A swing gripper holds round steel parts between two of these fingers, one on each jaw. Distances run forward from the jaw's pivot, and inward from the jaw's flat seat.
- The seat is 15.9 mm wide and ends 53.5 mm forward.
- Two M6 × 18 cap screws enter the jaw from outside, 25 and 47 mm forward. Each runs through a 9 × 4 mm centring sleeve that sits 2.2 mm deep at most in the jaw. Builders change fingers by hand.
- The part is 50 mm across. When gripped, its axis is parallel to the pivot, 89.5 mm forward and 31.2 mm inward.
- Parts slide in along their own axis and must end up centred.
- The finger presses with up to 161 N, for millions of cycles.
- The same piece must serve both jaws, turned over.
- Yearly need: 2,000.

Steel parts slide over the pad at every grip, so the pad must be hard. C45 mills well from square bar and can be hardened there alone; the finger is then phosphated.

The shank is 12.5 × 15.9 mm and 81 mm long. Two rounded lobes touch the part, one 11.5 mm behind its axis and one 6 mm ahead. They stand 8.2 and 6.7 mm high, so both meet a 50 mm circle at once. With the opposite finger that makes four contacts, which centre the part.

Lead-ins at 45° are cut about the part's axis. The rear lobe has one on both faces. The front lobe has one on a single face and keeps its full height on the other.

Counterbores 6.4 mm deep sink the screw heads. Sleeve seats of 9.05 mm let the finger part by hand. If the finger carried the bending alone across the outer screw hole, it would see about 50 MPa.

The model, in FreeCAD:

```python
"""Finger: origin at the rear end of its seat, 18 mm forward of the jaw's pivot, at mid width; forward is -x, inward is -y."""

import math
import FreeCAD as App
import Part
from FreeCAD import Vector

SLOT_W = 16
PIVOT_Y = 25
LEAD_IN = 0.3  # chamfer at the mouths of holes
M6_CLEAR = 6.6
GRIP_ANGLE = 0.5  # degrees past parallel at which the gripped part stops the jaws
JAW_W = 14
JAW_T = SLOT_W - 0.1
SCREW_XS = (25, 47)  # from the pivot
SLEEVE_D = 9
SLEEVE_SEAT = 2.2
SLEEVE_SLIP = SLEEVE_D + 0.05  # their seats in jaw and finger, which part by hand
FINGER_X, FINGER_L, FINGER_W = 18, 81, 12.5
PAD_L, PAD_ROOT = 25, 0.5
NOTCH_X, NOTCH_D, NOTCH_H = 69, 3, 2.5
WORK_D, WORK_X = 50, 71.5  # the round part that the pads are shaped for, and its axis from the rear end
WORK_H = JAW_W / 2 + (PIVOT_Y - (FINGER_X + WORK_X) * math.sin(math.radians(GRIP_ANGLE))) / math.cos(math.radians(GRIP_ANGLE))  # and off the seat
LOBES = [(x, WORK_H + r - math.sqrt((WORK_D / 2 + r) ** 2 - (x - WORK_X) ** 2), r) for x, r in ((60, 9), (77.5, 10))]
CONE_R, CONE_DEPTH = 29.5, 6  # 45 degree lead-ins about the axis of the work
CONE_END = 77  # on one face the lead-in runs out at this angle, and the front lobe keeps its full height
SINK_D = 11
SINK_DEPTH = 6.4

X, Y, Z = Vector(1, 0, 0), Vector(0, 1, 0), Vector(0, 0, 1)


def hole(start, direction, *steps, mouth):
    """The room of a stepped hole, from its mouth at start: (diameter, depth) of each step, a chamfered mouth."""
    first = steps[0][0] / 2
    room = [Part.makeCone(first + mouth, first, mouth, start, direction)]
    for d, depth in steps:
        room.append(Part.makeCylinder(d / 2, depth, start, direction))
    return room


def finger_blank():
    """The shank with the two lobes of its pad."""
    rear, front = [Part.makeCylinder(r, JAW_T, Vector(-x, r - high, -top), Z) for x, high, r in LOBES]
    pad = Part.makeBox(PAD_L, FINGER_W, JAW_T, Vector(-FINGER_L, -FINGER_W, -top))
    shank = Part.makeBox(FINGER_L, FINGER_W, JAW_T, Vector(-FINGER_L, 0, -top))
    return shank.fuse(rear.fuse(front).common(pad)).removeSplitter()


def notch_room():
    """The round-ended notch between the lobes, open inward."""
    left, right = -NOTCH_X - NOTCH_D / 2, -NOTCH_X + NOTCH_D / 2
    low = -NOTCH_H - 2 * NOTCH_D
    a, b = Vector(left, low, -top), Vector(right, low, -top)
    c, d = Vector(right, -NOTCH_H, -top), Vector(left, -NOTCH_H, -top)
    end = Part.Arc(c, Vector(-NOTCH_X, -NOTCH_H + NOTCH_D / 2, -top), d)
    wire = Part.Wire([
        Part.LineSegment(a, b).toShape(),
        Part.LineSegment(b, c).toShape(),
        end.toShape(),
        Part.LineSegment(d, a).toShape(),
    ])
    return Part.Face(wire).extrude(Vector(0, 0, JAW_T))


top = JAW_T / 2
finger = finger_blank()
root = Vector(PAD_L - FINGER_L, 0, 0)
finger = finger.makeFillet(PAD_ROOT, [e for e in finger.Edges if e.CenterOfMass.distanceToPoint(root) < 0.001])
finger = finger.cut(notch_room())

both_lobes = Part.makeCone(CONE_R - CONE_DEPTH, CONE_R, CONE_DEPTH, Vector(-WORK_X, -WORK_H, top - CONE_DEPTH), Z)
rear_lobe = Part.makeCone(CONE_R, CONE_R - CONE_DEPTH, CONE_DEPTH, Vector(-WORK_X, -WORK_H, -top), Z, CONE_END)
end_angle = math.radians(CONE_END)
run_out = Part.makeCone(CONE_DEPTH, 0, CONE_DEPTH, Vector(
    -WORK_X + (CONE_R - CONE_DEPTH) * math.cos(end_angle),
    -WORK_H + (CONE_R - CONE_DEPTH) * math.sin(end_angle),
    -top,
), Z)
finger = finger.cut(both_lobes).cut(rear_lobe).cut(run_out)

for x in SCREW_XS:
    sink = hole(Vector(FINGER_X - x, FINGER_W, 0), -Y, (SINK_D, SINK_DEPTH), (M6_CLEAR, FINGER_W), mouth=LEAD_IN)
    seat = hole(Vector(FINGER_X - x, 0, 0), Y, (SLEEVE_SLIP, SLEEVE_SEAT), mouth=LEAD_IN)
    for room in sink + seat:
        finger = finger.cut(room)

result = finger.removeSplitter()
Part.show(result)
```
